A hospital delivery robot has a plastic skirt round its foot. Brackets hang from a steel deck above and hold the skirt's front half against knocks. Heights are from the floor, radii from the robot's upright axis.

- Above: the deck's underside at 184 mm, with a 4.5 mm hole at radius 214 mm for an M4 screw from above.
- Outside: the skirt's flat pads, which bear at radius 235.5 mm. At 30.5 degrees to each side of the front, their M4 screw lies 97 mm high; at 68.5 degrees, 77 mm high. Both screws come from outside.
- Load: 50 N inward at the lower screw; the skirt's own floor takes the rest of a 100 N kick.
- No room for a spanner behind the bracket once the skirt is on.
- Indoor use, wet mopping.
- 400 a year, four to a robot; one shape for all places is preferred.

The bracket has to reach from a level deck down to an upright pad, so an L bent once from an 18 mm wide strip does it. Laser cutting and one bend need no tool of their own.

The kick sets the thickness. It acts 105 mm below the flange, and 50 x 105 = 5,250 N mm reaches the section through the flange's screw. There 14 mm of width remains: at 4 mm thickness that is 141 MPa, within S235's 235 MPa. At 3 mm it would be 250 MPa.

Four millimetres also hold an M4 thread of more than five turns, so nobody needs a nut behind the skirt. Every bracket gets both side threads, at 77 and 97 mm, and uses one; that makes a single part for all four places. The upright ends at 71 mm, which leaves 4 mm below the lower thread. Zinc plating stands up to mop water.

The part in CadQuery (millimetres):

```python
"""Skirt hanger."""

import cadquery as cq

NOTCH_R = 238
NOTCH_SCREW_Z = 77
POCKET_WALL = 2.5
BOSS_Z = 97
MID_Z = 184
HANGER_R, HANGER_T, HANGER_W, HANGER_Z, HANGER_FLANGE, HANGER_SCREW_R = NOTCH_R - POCKET_WALL, 4, 18, 71, 30, 214

HANGER_PROFILE = [
    (HANGER_R, HANGER_Z),
    (HANGER_R, MID_Z),
    (HANGER_R - HANGER_FLANGE, MID_Z),
    (HANGER_R - HANGER_FLANGE, MID_Z - HANGER_T),
    (HANGER_R - HANGER_T, MID_Z - HANGER_T),
    (HANGER_R - HANGER_T, HANGER_Z),
]

# a bent strip with an inner radius of one thickness
hanger = (
    cq.Workplane("XZ")
    .polyline(HANGER_PROFILE)
    .close()
    .extrude(HANGER_W / 2, both=True)
    .edges(">X and >Z")
    .fillet(2 * HANGER_T)
    .edges(cq.selectors.NearestToPointSelector((HANGER_R - HANGER_T, 0, MID_Z - HANGER_T)))
    .fillet(HANGER_T)
)

# screw holes in the flange and the upright
hanger = hanger.cut(
    cq.Workplane("XY", origin=(HANGER_SCREW_R, 0, MID_Z - HANGER_T / 2))
    .circle(2)
    .extrude(HANGER_T, both=True)
)
hanger = hanger.cut(
    cq.Workplane("YZ", origin=(HANGER_R - HANGER_T / 2, 0, 0))
    .pushPoints([(0, NOTCH_SCREW_Z), (0, BOSS_Z)])
    .circle(2)
    .extrude(HANGER_T, both=True)
)

result = hanger
```
